Cover the front end of a cutting table's frame, round both corners, in one removable piece.

- Datum: floor, under the middle of the front roller; x right, y rearwards, z up.
- Four 8 mm pins at x = ±925, z = 300 and 480; their shoulders back the cover at y = 41.5.
- Posts with outer faces at x = ±1083.5 have M5 threads at y = 215, z = 180, 400 and 580. Side covers start at y = 230.5, outer face x = ±1085.
- Coloured panels hang in front on M5 studs at (x, z): (±985, 250), (±985, 500), (±1003, 570), (−700, 500), (700, 250), (−300, 500), (300, 250), (550, 500), (−550, 250).
- An offcut chute and two small plates, welded to this cover, fill |x| < 1012 above z = 581.
- Housings start at z = 637. Leave at least 100 mm for toes.
- Knocks from shoes and trolleys. 200 a year.

A single U of 1.5 mm DC01 has no seam at the corners, where knocks land. The corners are rolled to a 65 mm outer radius, which stiffens the sheet and leaves no sharp edge at shin height. The flat blank is about 2490 mm long, so it still comes out of 2500 mm sheet.

It stands from z = 157 to 637. The front is cut down to 581 between x = ±1012 for the chute and plates, which leaves a full-height ear at each corner.

The returns end at y = 229.5, 1 mm short of the side covers. Three 6.6 mm holes in each take the M5 screws, so the cover comes off from the sides with its panels on.

The pin holes are 10 mm for 8 mm pins: the pins carry the weight during fitting, and the screws then set the position. Hung on the pins the cover sits 1 mm low, and the screws have 0.8 mm of play, so it is lifted a little as they go in. Twelve 6.2 mm holes take the panel studs.

Open edges are broken by 0.2 to 0.5 mm before rolling and coating, for hands and for paint cover.

The model, in build123d:

```python
"""Front skirt."""

import math
from build123d import *

CLEAR = {3: 3.4, 4: 4.5, 5: 5.5, 6: 6.6, 8: 9, 10: 11, 12: 13.5}
WIDE_CLEAR = 6.2  # for the panels' M5 studs
SHEET = 1.5
EDGE_BREAK = (0.2, 0.5)  # laser-cut edges are sanded to between these before rolling and coating; the smaller is drawn
LEG_X = 925
STANCHION_Y = 1380
ROLLER_Y = 1610  # half the distance between the rollers
SKIRT_X, SKIRT_Y, SKIRT_R = 1085, 40, 65
SKIRT_BOTTOM = 157
SKIRT_TOP = 637
NOTCH_Z = 581
NOTCH_X = 1012
SKIRT_END = ROLLER_Y - STANCHION_Y
SKIRT_PIN_D = 8
SKIRT_POSTS = [(s * LEG_X, z) for s in (-1, 1) for z in (300, 480)]
SEAM_SCREW = 15
SEAM_SCREW_Z = (180, 580)
CORNER_SCREW_Z = 400
LEFT_STUDS = [(-985, 250), (-985, 500), (-700, 500), (-1003, 570)]
RIGHT_STUDS = [(985, 250), (985, 500), (700, 250), (1003, 570)]
CENTRE_STUDS = [(-300, 500), (550, 500), (300, 250), (-550, 250)]
WAY = {"x": Vector(1, 0, 0), "y": Vector(0, 1, 0), "z": Vector(0, 0, 1)}
RIGHT = (1, 0, 0)
BACK = (0, 1, 0)
UP = (0, 0, 1)
ON_BASE = (Align.CENTER, Align.CENTER, Align.MIN)
CUT = Mode.SUBTRACT


def point(axis, level, uv):
    """The point at a level along an axis; uv are its other two coordinates, in the order x, y, z."""
    u, v = uv
    return {"x": (level, u, v), "y": (u, level, v), "z": (u, v, level)}[axis]


def pose(origin, z=UP, x=None):
    """A place whose z points the given way."""
    return Plane(origin, x_dir=x or (BACK if z[0] else RIGHT), z_dir=z).location


def on(way, level, points):
    """Places at the points of a face that looks the given way."""
    axis = "xyz"[[abs(c) for c in way].index(1)]
    return [pose(point(axis, level, uv), way) for uv in points]


def outline(points):
    """A polygon; a third number on a point is that corner's radius."""
    if sum(a[0] * b[1] - b[0] * a[1] for a, b in zip(points, points[1:] + points[:1])) < 0:
        points = points[::-1]
    with BuildSketch() as sketch:
        Polygon(*[p[:2] for p in points], align=None)
        for p in points:
            if len(p) > 2:
                fillet(sketch.vertices().sort_by_distance((*p[:2], 0))[0], p[2])
    return sketch.sketch


def folded(points, t):
    """Section of a folded sheet. The points trace one face, with the metal on their right; a third number is an inside radius other than t."""
    ways = [(Vector(*b[:2]) - Vector(*a[:2])).normalized() for a, b in zip(points, points[1:])]
    near, far = [], []
    for p, a, b in zip(points, ways[:1] + ways, ways + ways[-1:]):
        mitre = Vector(a.Y + b.Y, -a.X - b.X) * (t / (1 + a.dot(b)))
        r, turn = p[2] if len(p) > 2 else t, a.cross(b).Z
        radii = ((), ()) if abs(turn) < 1e-9 else ((r + t,), (r,)) if turn < 0 else ((r,), (r + t,))
        near.append((*p[:2], *radii[0]))
        far.append((p[0] + mitre.X, p[1] + mitre.Y, *radii[1]))
    return outline(near + far[::-1])


def prism(sketch, axis, a, b, mode=Mode.ADD):
    """A sketch extruded along an axis from level a to level b."""
    low = min(a, b)
    plane = {"x": Plane.YZ.offset(low), "y": Plane.XZ.offset(-low), "z": Plane.XY.offset(low)}[axis]
    extrude(plane * sketch, amount=abs(b - a), dir=WAY[axis], mode=mode)


def block(x0, x1, y0, y1, z0, z1, mode=Mode.ADD):
    with Locations(((x0 + x1) / 2, (y0 + y1) / 2, (z0 + z1) / 2)):
        Box(abs(x1 - x0), abs(y1 - y0), abs(z1 - z0), mode=mode)


def mouths(points, axis, a, b):
    return Locations(*on(tuple(WAY[axis] * math.copysign(1, b - a)), a, points))


def boss(d, points, axis, a, b, mode=Mode.ADD):
    with mouths(points, axis, a, b):
        Cylinder(d / 2, abs(b - a), align=ON_BASE, mode=mode)


def holes(d, points, axis, a, b):
    boss(d, points, axis, a, b, CUT)


def sand_edges(sheet, t):
    """Breaks the cut edges of a sheet on both faces, but for round holes, which screws and fittings cover."""
    cut = sheet.faces().filter_by(lambda face: 2 * face.area < 1.1 * t * sum(edge.length for edge in face.edges()))
    rims = {edge for face in cut for edge in face.edges() if not edge.is_closed}
    chamfer([edge for face in sheet.faces() if face not in cut for edge in face.edges() if edge in rims], EDGE_BREAK[0])


def end_skirt(notch, studs):
    """It comes off with its panels on it, by the screws in its two returns."""
    r = SKIRT_R - SHEET
    prism(folded([(SKIRT_X, SKIRT_END - 0.5), (SKIRT_X, SKIRT_Y, r), (-SKIRT_X, SKIRT_Y, r), (-SKIRT_X, SKIRT_END - 0.5)], SHEET), "z", SKIRT_BOTTOM, SKIRT_TOP)
    block(-notch, notch, 0, SKIRT_END, NOTCH_Z, SKIRT_TOP, CUT)
    holes(SKIRT_PIN_D + 2, SKIRT_POSTS, "y", SKIRT_Y, SKIRT_Y + SHEET)
    holes(WIDE_CLEAR, studs, "y", SKIRT_Y, SKIRT_Y + SHEET)
    holes(CLEAR[6], [(SKIRT_END - SEAM_SCREW, z) for z in (*SEAM_SCREW_Z, CORNER_SCREW_Z)], "x", -SKIRT_X, SKIRT_X)


sanded = True

with BuildPart() as skirt:
    end_skirt(NOTCH_X, LEFT_STUDS + RIGHT_STUDS + CENTRE_STUDS)
    if sanded:
        sand_edges(skirt, SHEET)

result = skirt.part
```
